The robot's battery stands in an open-topped pocket and needs a retainer that a technician can take off with one key.

The pack is 68 wide, 19 deep and 56 high, weighs 155 g, and has its long top edges rounded to 4 mm. A foam pad under it, squeezed by 1 mm, pushes it up. Behind it stand two posts, level with the pack's top, with M3 threads 56 mm apart. The line through them is 5.5 mm behind the pack's rear face. Cables rise between the posts and need at least 40 mm of width there. The pack's own wires leave its top 15 mm in front of its rear face, so stay clear of them. In the van the robot may lie any way up. We build ten a year.

Post tops and pack top are level, so a flat plate does the job and nothing has to be bent. It is laser-cut from 1.5 mm 5052 aluminium and tumbled to take the edge off for the cables.

The plate is a U, 65 mm wide. Two ears of 9 mm carry 3.4 mm holes over the posts, and the gap between them is 47 mm for the cables. The bar that joins them is 12.5 mm wide and reaches 17 mm forward of the screws. It therefore covers 11.5 mm of the pack's depth, well past the rounded edge, and ends 3.5 mm short of the line of the pack's wires.

The pack weighs 1.5 N, but the foam pushes harder: a firm pad of 40 x 10 x 3 mm, squeezed by 1 mm, can give 20 N. Upside down, over 56 mm between the screws, the two together bend the bar by about 0.3 mm, so the foam stays squeezed by 0.7 mm. Six corners are rounded to 3 mm. The two at the ears' tips that face the cables are square as drawn, and must be rounded to 3 mm too before the plate is cut.

The model, in FreeCAD:

```python
"""Battery clip. y = 0 is the line of its screws; the cables come up between its two ears."""

import FreeCAD as App
import Part
from FreeCAD import Vector

M3_CLEAR = 3.4
CLIP_T = 1.5
CLIP_R = 3
CLIP_EAR = 4.5
CLIP_REACH = 17
CLIP_SCREW_X = 28
CLIP_SCREWS = [(way * CLIP_SCREW_X, 0) for way in (-1, 1)]


def rounded_plate(width, depth, y):
    """Plate centred on x, with its low side at y and its upright edges rounded."""
    box = Part.makeBox(width, depth, CLIP_T, Vector(-width / 2, y, 0))
    upright = [e for e in box.Edges if abs(e.CenterOfMass.z - CLIP_T / 2) < 1e-6]
    return box.makeFillet(CLIP_R, upright)


clip = rounded_plate(2 * (CLIP_SCREW_X + CLIP_EAR), CLIP_EAR + CLIP_REACH, -CLIP_EAR)
clip = clip.cut(rounded_plate(2 * (CLIP_SCREW_X - CLIP_EAR), 4 * CLIP_EAR, -3 * CLIP_EAR))
for x, y in CLIP_SCREWS:
    clip = clip.cut(Part.makeCylinder(M3_CLEAR / 2, CLIP_T, Vector(x, y, 0)))

result = clip.removeSplitter()
Part.show(result)
```
